Two cross members, one at the front and one at the rear, tie the corner posts of a 500 mm wide battery cabinet together at the top; 4,000 are needed a year. Measure from the member's outer face and top surface. Posts of 22 x 60 mm are welded under both ends, 30 mm below the top, and side rails 30 mm high butt against it 60 mm behind the outer face. The roof sheet rests on its top from 35 mm inward. At the front, a door seal presses on the outer face just below the top edge with about 24 N, and a cover plate set back 20 mm ends 31.5 mm below the top. It carries no battery weight but keeps the frame square.

Squareness matters more here than strength, so I want broad, flat joints to the posts and rails. The beam is a channel in 2 mm DC01: a 60 mm deep top, a 30 mm outer wall and a 25 mm lip turned back at the bottom. The top supports the roof sheet and the wall takes the door seal. The lip reaches past the cover plate at the front and leaves only 1.5 mm above it.

End tabs, 30 mm high and 60 mm deep, close the channel. They meet the side rails' outer walls edge to edge and stand on the posts' outer sides. The wall and lip stop 0.2 mm short of the tabs, so the corners fold without touching.

The blank is laser-cut. The tabs are folded first and the channel between them afterwards. Welding and powder coating follow with the whole frame.

CAD program (FreeCAD, mm):

```python
"""Top beam, drawn upside down: its top surface is z = 0, z runs down the cabinet, and its outer face is y = 0."""

import FreeCAD as App
import Part
from FreeCAD import Vector

WIDTH = 500
T_FRAME = 2
SEAM = 0.2
RING_H = 30
POST_D = 60
BEAM_LIP = 25

x, t, e = WIDTH / 2, T_FRAME, 2 * T_FRAME


def bend(start, end, centre):
    """Quarter circle from start to end."""
    radius = (start - centre).Length
    middle = centre + (start + end - centre * 2).normalize() * radius
    return Part.Arc(start, middle, end).toShape()


# Folded sheets, with an inside radius of one thickness
x0 = -(x - e)
centre = Vector(x0, e, e)
wire = Part.Wire([
    bend(Vector(x0, 0, e), Vector(x0, e, 0), centre),
    Part.makePolygon([
        Vector(x0, e, 0),
        Vector(x0, POST_D, 0),
        Vector(x0, POST_D, t),
        Vector(x0, e, t),
    ]),
    bend(Vector(x0, e, t), Vector(x0, t, e), centre),
    Part.makePolygon([
        Vector(x0, t, e),
        Vector(x0, t, RING_H / 2),
        Vector(x0, 0, RING_H / 2),
        Vector(x0, 0, e),
    ]),
])
lower = Part.Face(wire).extrude(Vector(-2 * x0, 0, 0))

x0 = -(x - t - SEAM)
centre = Vector(x0, e, RING_H - e)
wire = Part.Wire([
    bend(Vector(x0, e, RING_H), Vector(x0, 0, RING_H - e), centre),
    Part.makePolygon([
        Vector(x0, 0, RING_H - e),
        Vector(x0, 0, e),
        Vector(x0, t, e),
        Vector(x0, t, RING_H - e),
    ]),
    bend(Vector(x0, t, RING_H - e), Vector(x0, e, RING_H - t), centre),
    Part.makePolygon([
        Vector(x0, e, RING_H - t),
        Vector(x0, BEAM_LIP, RING_H - t),
        Vector(x0, BEAM_LIP, RING_H),
        Vector(x0, e, RING_H),
    ]),
])
upper = Part.Face(wire).extrude(Vector(-2 * x0, 0, 0))

left = Vector(-x + e, e, e)
right = Vector(x - e, e, e)
wire = Part.Wire([
    bend(Vector(-x, e, e), Vector(-x + e, e, 0), left),
    Part.makeLine(Vector(-x + e, e, 0), Vector(x - e, e, 0)),
    bend(Vector(x - e, e, 0), Vector(x, e, e), right),
    Part.makePolygon([
        Vector(x, e, e),
        Vector(x, e, RING_H),
        Vector(x - t, e, RING_H),
        Vector(x - t, e, e),
    ]),
    bend(Vector(x - t, e, e), Vector(x - e, e, t), right),
    Part.makeLine(Vector(x - e, e, t), Vector(-x + e, e, t)),
    bend(Vector(-x + e, e, t), Vector(-x + t, e, e), left),
    Part.makePolygon([
        Vector(-x + t, e, e),
        Vector(-x + t, e, RING_H),
        Vector(-x, e, RING_H),
        Vector(-x, e, e),
    ]),
])
channel = Part.Face(wire).extrude(Vector(0, POST_D - e, 0))

result = lower.fuse(upper).fuse(channel)
for s in (-1, 1):  # the end tabs close the channel
    tab = Part.makeBox(t, POST_D, RING_H - e, Vector(s * (x - t / 2) - t / 2, 0, e))
    result = result.fuse(tab)
result = result.removeSplitter()

Part.show(result)
```
